- Two equal sides form a swinging arm behind a robot. It carries rollers that stop the robot from falling over backwards on stairs.
- Datum: the pivot, 108 mm above the floor. Sizes are given rearward, then upward.
- Pivot: an 8 mm pin, fixed in the sides, turning in a block 23.8 mm wide between them.
- Gas spring: a 6 mm pin at (127.8, −62.8), fixed in the sides.
- Roller axle: 14 mm diameter at (161, −76), fixed in the sides. The rollers reach 25 mm below it.
- Stop: after 55 degrees of upward swing the arm must meet an upright plate. The plate's rear face is 11 mm ahead of the pivot and spans 19 to 47 mm above it.
- Load: a third of 84 kg on the rollers, so 137 N per side, also against the stop.
- Wet and gritty. 160 pieces a year.

The stop sees far more than the rollers do. 137 N at 178 mm is 24.4 N m, and the stop is only about 23 mm from the pivot, so it takes 1.1 kN per plate.

Instead of a separate stop, the plate has a heel. Its edge is the stop's face turned back by 55°, so it lands flat along about 7.4 mm. On 4 mm of thickness that is 36 MPa, which 6061-T6 stands.

All three pins lie across the plate, so a flat part is enough: laser-cut from 4 mm sheet, with the holes finished in a jig. The pivot and spring holes are reamed 0.02 mm under their pins for a press fit. The axle's hole is 14.05 mm, a slip fit for retaining compound.

The plate bends down from the pivot to the axle in wide curves and stays above the bottom of the rollers. Five 9 mm holes run along its upper part.

CAD program (CadQuery, mm):

```python
"""Bar side. y points rearward and z up, from an origin on the floor, 439 mm ahead of the pivot and 108 mm below it."""

from math import cos, radians, sin
import cadquery as cq

DOWEL_PRESS = 0.02  # holes that hold a dowel are reamed under its size
WALL = 8
TAIL_Y = 420
ROLLER_AT = (600, 32)
BAR_PIVOT, BAR_LIFT, STRUT_TOP, STRUT_SLANT = (439, 108), 55, (436, 176), 45  # lifted, the bar lets the robot pitch 35 degrees
STRUT_LENGTH = 185


def polar(r, angle):
    return r * cos(radians(angle)), r * sin(radians(angle))


def lowered(y, z):
    """Turns a point (y, z) of the lifted bar back about the pivot."""
    c, s = polar(1, -BAR_LIFT)
    dy, dz = y - BAR_PIVOT[0], z - BAR_PIVOT[1]
    return BAR_PIVOT[0] + dy * c - dz * s, BAR_PIVOT[1] + dy * s + dz * c


STRUT_REACH = polar(STRUT_LENGTH, -STRUT_SLANT)
STRUT_FOOT = (STRUT_TOP[0] + STRUT_REACH[0], STRUT_TOP[1] + STRUT_REACH[1])
BAR_HEEL = [lowered(TAIL_Y + WALL, z) for z in (137, 90)]  # it meets the bar plate before the gas spring is home


def make_bar_side():
    # corners (y, z, radius)
    corners = [(*BAR_HEEL[0], 3), (*BAR_HEEL[1], 11), (500, 44, 120), (616, 16, 13), (616, 48, 13), (515, 72, 100)]
    side = cq.Workplane("YZ").polyline([(y, z) for y, z, _ in corners]).close().extrude(2, both=True)
    for y, z, radius in corners:
        side = side.edges("|X").edges(cq.selectors.NearestToPointSelector((0, y, z))).fillet(radius)

    spots = [(468, 87), (488, 72), (511, 60), (532, 53), (551, 48)]
    side = side.cut(cq.Workplane("YZ").pushPoints(spots).circle(9 / 2).extrude(3, both=True))
    for spot, d in ((BAR_PIVOT, 8 - DOWEL_PRESS), (STRUT_FOOT, 6 - DOWEL_PRESS), (ROLLER_AT, 14.05)):
        side = side.cut(cq.Workplane("YZ").center(*spot).circle(d / 2).extrude(3, both=True))
    return side


result = make_bar_side()
```
